Palms and ceilings must be kept off a toy aircraft's front left rotor from above, and the guard must come off by hand for a new propeller. Measured from the rotor axis, with the front at -x, the right at +y and the floor at z 0, the 55.4 mm propeller reaches z 32.75, the surrounding bumper's top is at z 34, and three holes in it stand at (22.7, -21.9), (-7.6, -30.6) and (-22.7, 21.9), each 1.71 mm wide from z 28.4 to 30.75 and 2 mm wide above and below that. A cover plate blocks the space from 24.3 mm out toward the aircraft's middle, the guard should show the pilot which way is forward, and it may take a 1 m drop of the whole 59 g toy; 150,000 a year.

Thin bars that must take a drop and let air through point to PA6, which is tough in small sections, injection moulded.

Seven hexagonal cells with 1 mm bars leave six open windows 14.2 mm across flats. That stops a palm, though not a fingertip. The comb lies at z 36.8 to 38, 4 mm above the propeller. The middle cell has a cross of bars and a solid triangle that points forward.

Eleven legs bend down and stand on the bumper; the one toward the cover plate is a stub. Three legs carry pegs of 1.8 mm, a 0.09 mm press in the holes. Near its end each peg has a 1.86 mm bead that springs out under the tight part of the hole. It is low enough to strip from the mould; the pull by hand has to be tested.

The model, in FreeCAD:

```python
"""Front left guard."""

import FreeCAD as App
import Part
from FreeCAD import Vector
from math import cos, radians, sin, tan

RIB_DRAFT = 0.6
RIM_BOTTOM, RIM_MID, RIM_TOP = 27.5, 30.75, 34
COMB_SIDE, BAR_W, BAR_H, BAR_EDGE, COMB_CORNER = 8.8, 1, 1.2, 0.35, 0.6
GUARD_TOP = 38
BAR_MID = GUARD_TOP - BAR_H / 2
LEG_OFFSET, LEG_START = COMB_SIDE * cos(radians(30)), 2.5 * COMB_SIDE
LEG_BEND_AT, LEG_BEND_R, LEG_BEND, STUB_L = 26, 7.2, 52, 0.9
TOE_AT, TOE_D, TOE_H = 31.3, 2, 0.5
PEG_AT = 30.6
PEG_D = 1.8
PEG_BOTTOM = 27.6
PEG_BEAD_D = 1.86
PEG_RELIEF = 0.9
PEG_LEGS = [(30, 1), (90, 1), (210, 1)]
SHORT_LEG = (330, -1)


def polar(radius, angle):
    return Vector(radius * cos(radians(angle)), radius * sin(radians(angle)), 0)


def lean(height, draft):
    return height * tan(radians(draft))


def rounded(corners):
    """A polygon from rows of point and corner radius."""
    ends = []
    for i, (point, radius) in enumerate(corners):
        if not radius:
            ends.append((point, None, point))
            continue
        back = (corners[i - 1][0] - point).normalize()
        ahead = (corners[(i + 1) % len(corners)][0] - point).normalize()
        half = back.getAngle(ahead) / 2
        middle = point + (back + ahead).normalize() * (radius / sin(half) - radius)
        reach = radius / tan(half)
        ends.append((point + back * reach, middle, point + ahead * reach))
    edges = []
    for i, (start, middle, end) in enumerate(ends):
        edges.append(Part.LineSegment(ends[i - 1][2], start).toShape())
        if middle is not None:
            edges.append(Part.Arc(start, middle, end).toShape())
    return Part.Face(Part.Wire(edges))


def block(x, width, height, corner):
    """The rounded cross-section of a leg at x."""
    y, z = width / 2, height / 2
    return rounded([(Vector(x, -y, BAR_MID - z), corner), (Vector(x, y, BAR_MID - z), corner),
                    (Vector(x, y, BAR_MID + z), corner), (Vector(x, -y, BAR_MID + z), corner)])


def honeycomb():
    """Seven cells; in a front guard the middle one has a cross and a solid arrow head."""
    centres = [polar(2 * LEG_OFFSET, 60 * k) for k in range(6)]
    inner, outer = LEG_OFFSET - BAR_W / 2, LEG_OFFSET + BAR_W / 2
    to_corner = cos(radians(30))

    windows = [[centre + polar(inner / to_corner, 30 + 60 * k) for k in range(6)] for centre in centres]
    # the three openings that the cross and the arrow head leave in the middle cell
    for side in (1, -1):
        windows.append([Vector(0, side * BAR_W / 2 / to_corner, 0),
                        Vector(inner - BAR_W / 2, side * COMB_SIDE / 2, 0),
                        Vector(0, side * inner / to_corner, 0),
                        Vector(BAR_W / 2 - inner, side * COMB_SIDE / 2, 0)])
    half = (inner - BAR_W) * tan(radians(30))
    windows.append([Vector(-BAR_W, 0, 0), Vector(-inner, half, 0), Vector(-inner, -half, 0)])

    outline = []
    for k, centre in enumerate(centres):
        outline += [centre + polar(outer / to_corner, 60 * k - 30),
                    centre + polar(outer / to_corner, 60 * k + 30),
                    polar(2 * COMB_SIDE + BAR_W / 2 / to_corner, 60 * k + 30)]

    comb = rounded([(point, COMB_CORNER) for point in outline])
    return comb.cut([rounded([(point, COMB_CORNER) for point in window]) for window in windows])


def guard_peg():
    r, bead, post, neck = PEG_D / 2, PEG_BEAD_D / 2, PEG_D / 2 + lean(RIM_TOP - RIM_MID, RIB_DRAFT), RIM_BOTTOM + PEG_RELIEF
    section = [(0, PEG_BOTTOM), (r - 0.2, PEG_BOTTOM), (bead, neck - 0.35), (bead, neck - 0.2), (r, neck), (r, RIM_MID),
               (post, RIM_TOP), (post, GUARD_TOP), (0, GUARD_TOP), (0, PEG_BOTTOM)]
    profile = Part.Face(Part.makePolygon([Vector(PEG_AT + x, 0, z) for x, z in section]))
    peg = profile.revolve(Vector(PEG_AT, 0, 0), Vector(0, 0, 1), 360)
    # the peg ends just above the centre line of the leg's bend
    under_leg = Part.makeCylinder(LEG_BEND_R + 0.1, 2 * PEG_D, Vector(LEG_BEND_AT, -PEG_D, BAR_MID - LEG_BEND_R), Vector(0, 1, 0))
    return peg.common(under_leg)


def guard_leg(peg):
    toe = Part.makeCylinder(TOE_D / 2, TOE_H, Vector(TOE_AT, 0, RIM_TOP))
    toe = toe.makeFillet(0.25, [e for e in toe.Edges if e.CenterOfMass.z > RIM_TOP + TOE_H - 0.01])

    start = LEG_START - 0.1
    level = block(start, BAR_W, BAR_H, BAR_EDGE + 0.05).extrude(Vector(LEG_BEND_AT - start, 0, 0))
    bend = block(LEG_BEND_AT, BAR_W, BAR_H, BAR_EDGE + 0.05).revolve(
        Vector(LEG_BEND_AT, 0, BAR_MID - LEG_BEND_R), Vector(0, 1, 0), LEG_BEND)

    corners = [(TOE_AT - 2.9, BAR_MID - 0.7, 0), (TOE_AT - 1.3, RIM_TOP + 1.2, 2), (TOE_AT - 1.1, RIM_TOP, 0),
               (TOE_AT + 0.8, RIM_TOP, 0), (TOE_AT + 0.8, RIM_TOP + 0.65, 0), (TOE_AT - 0.9, BAR_MID - 1.5, 0)]
    half = BAR_W / 2 - 0.05
    gusset = rounded([(Vector(x, -half, z), radius) for x, z, radius in corners]).extrude(Vector(0, 2 * half, 0))

    parts = [bend, toe, gusset]
    if peg:
        parts.append(guard_peg())
    return level.multiFuse(parts).removeSplitter()


def place(shape, way, side):
    """Moves a leg from the x axis to its corner of the honeycomb."""
    return shape.translated(Vector(0, side * LEG_OFFSET, 0)).rotated(Vector(0, 0, 0), Vector(0, 0, 1), way)


def guard():
    field = honeycomb().translated(Vector(0, 0, GUARD_TOP - BAR_H)).extrude(Vector(0, 0, BAR_H))
    field = field.makeFillet(BAR_EDGE, [e for e in field.Edges if e.BoundBox.ZLength < 0.1])

    plain_leg, peg_leg = guard_leg(False), guard_leg(True)
    legs = [(way, side) for way in range(30, 360, 60) for side in (1, -1) if (way, side) != SHORT_LEG]
    parts = [place(peg_leg if leg in PEG_LEGS else plain_leg, *leg) for leg in legs]
    # the leg that faces the centre plate is a stub
    stub = block(LEG_START, BAR_W - 0.06, BAR_H - 0.06, BAR_EDGE + 0.05).extrude(Vector(STUB_L, 0, 0))
    parts.append(place(stub, *SHORT_LEG))
    return field.multiFuse(parts).removeSplitter()


result = guard().mirror(Vector(0, 0, 0), Vector(0, 1, 0))
Part.show(result)
```
